Each main axis of a welding robot starts with a servomotor that drives a large spur wheel. This part takes the torque from the motor's shaft to that wheel.

Distances run outward from the end face of the motor's shaft.
- Motor shaft: C45 steel, 19 mm across, with a plain 12 mm socket 26 mm deep in its end.
- Wheel: 85 teeth, module 1, 20°, profile shift −0.2, on a centre distance of 51 mm. Its teeth lie from 4 to 14 mm out.
- Ratio 5:1.
- Torque 3.2 N m rated and 6.4 N m peak, in both directions, at 3,000 rpm.
- Fitting it must put no axial force through the motor's bearings.
- It runs in gear oil.
- Three per robot, 3,000 a year.

Ratio and centre distance leave one answer: 17 teeth of module 1, with a shift of +0.2 to match the wheel's −0.2. The tip circle is 19.4 mm. I make the teeth 16 mm long, so the 10 mm wheel stays fully in mesh if the motor sits slightly high or low.

The socket has no keyway, so friction must drive. The 24 mm shank is 12.015 mm across, ground to 0.015 mm over the socket as measured. It presses at about 80 N/mm² and holds about 50 N m at a friction of 0.12. The peak is 6.4 N m. The socket is warmed and the pinion dropped in cold, which keeps pressing force off the motor's bearings. The teeth's end face stops on the shaft's end.

A shank 0.04 mm over size would hold more, but it would load the socket's 3.5 mm wall to about 620 N/mm², and C45 yields below 500. At 0.015 mm the wall bears about 230 N/mm². Nor would the thicker shank drop in: liquid nitrogen shrinks it by about 0.02 mm, and a socket at 100 °C, about as hot as the motor's seal and bearings should get, opens by 0.01 mm. Together that is short of 0.04 mm, but it gives the 12.015 mm shank about 0.015 mm of play to drop in with.

The root circle, 14.9 mm, is larger than the shank, so the hob never touches the seat. The small pinion meets each tooth five times as often as the wheel does, hence 16MnCr5, case-hardened, with shank and flanks ground.

CAD program (CadQuery, mm):

```python
"""Motor pinion. Goes cold into the warmed socket of the motor's shaft, so that no pressing force reaches the motor's bearings.

z = 0 is the motor's mounting face. The shaft's end face lies at z = -56, and the teeth stand out from it toward -z.
"""

import math
import cadquery as cq

SOCKET_GRIP = 0.015  # on the shank's diameter, over the socket as measured: 0.04 would make the socket's wall yield
LEAD = 0.5
MOTOR_PINION = (1, 17, 0.2)
BACKLASH = 0.02  # off each gear's ground or lapped teeth: 0.04 a mesh, as much as 0.055 of centre distance
MOTOR_SEAT = 80
MAIN_MOTOR = {"socket": 12}


def polar(r, angle, centre=(0, 0)):
    return centre[0] + r * math.cos(math.radians(angle)), centre[1] + r * math.sin(math.radians(angle))


def tip(gear):
    return gear[0] * (gear[1] + 2 + 2 * gear[2])


def half_tooth(module, count, shift, r):
    """Half the angle of a 20 degree involute tooth at a radius, in degrees."""
    pressure, pitch_r = math.radians(20), module * count / 2
    roll = math.acos(min(pitch_r * math.cos(pressure) / r, 1))
    thickness = module * (math.pi / 2 + 2 * shift * math.tan(pressure)) - BACKLASH
    return math.degrees(thickness / 2 / pitch_r + math.tan(pressure) - pressure - math.tan(roll) + roll)


def teeth(gear, start, end):
    """The gaps between spur teeth, with one tooth on +x."""
    module, count, shift = gear
    top, root = tip(gear) / 2 + 0.05, tip(gear) / 2 - 2.25 * module
    foot = max(module * count / 2 * math.cos(math.radians(20)), root)
    flank = [(r, half_tooth(module, count, shift, r)) for r in (foot + (top - foot) * share for share in (0, 0.08, 0.25, 0.5, 0.75, 1))]
    step = 360 / count
    left, right = [polar(r, a) for r, a in flank], [polar(r, step - a) for r, a in flank]
    gap = (
        cq.Workplane("XY", origin=(0, 0, start))
        .moveTo(*left[0])
        .spline(left[1:], includeCurrent=True)
        .lineTo(*polar(top + module / 2, step / 2))
        .lineTo(*right[-1])
        .spline(right[-2::-1], includeCurrent=True)
        .lineTo(*polar(root, step - flank[0][1]))
        .lineTo(*polar(root, flank[0][1]))
        .close()
        .extrude(end - start)
        .val()
    )
    return cq.Workplane("XY").polarArray(0, 0, 360, count).eachpoint(lambda loc: gap.moved(loc))


start, shoulder, end = 8 - MOTOR_SEAT, 24 - MOTOR_SEAT, 48 - MOTOR_SEAT
tip_r = tip(MOTOR_PINION) / 2
shank_r = (MAIN_MOTOR["socket"] + SOCKET_GRIP) / 2

blank = (
    cq.Workplane("XZ")
    .polyline([
        (0, start),
        (tip_r - LEAD, start),
        (tip_r, start + LEAD),
        (tip_r, shoulder - LEAD),
        (tip_r - LEAD, shoulder),
        (shank_r, shoulder),
        (shank_r, end - LEAD),
        (shank_r - LEAD, end),
        (0, end),
    ])
    .close()
    .revolve(360, (0, 0, 0), (0, 1, 0))
)

result = blank.cut(teeth(MOTOR_PINION, start, shoulder))
```
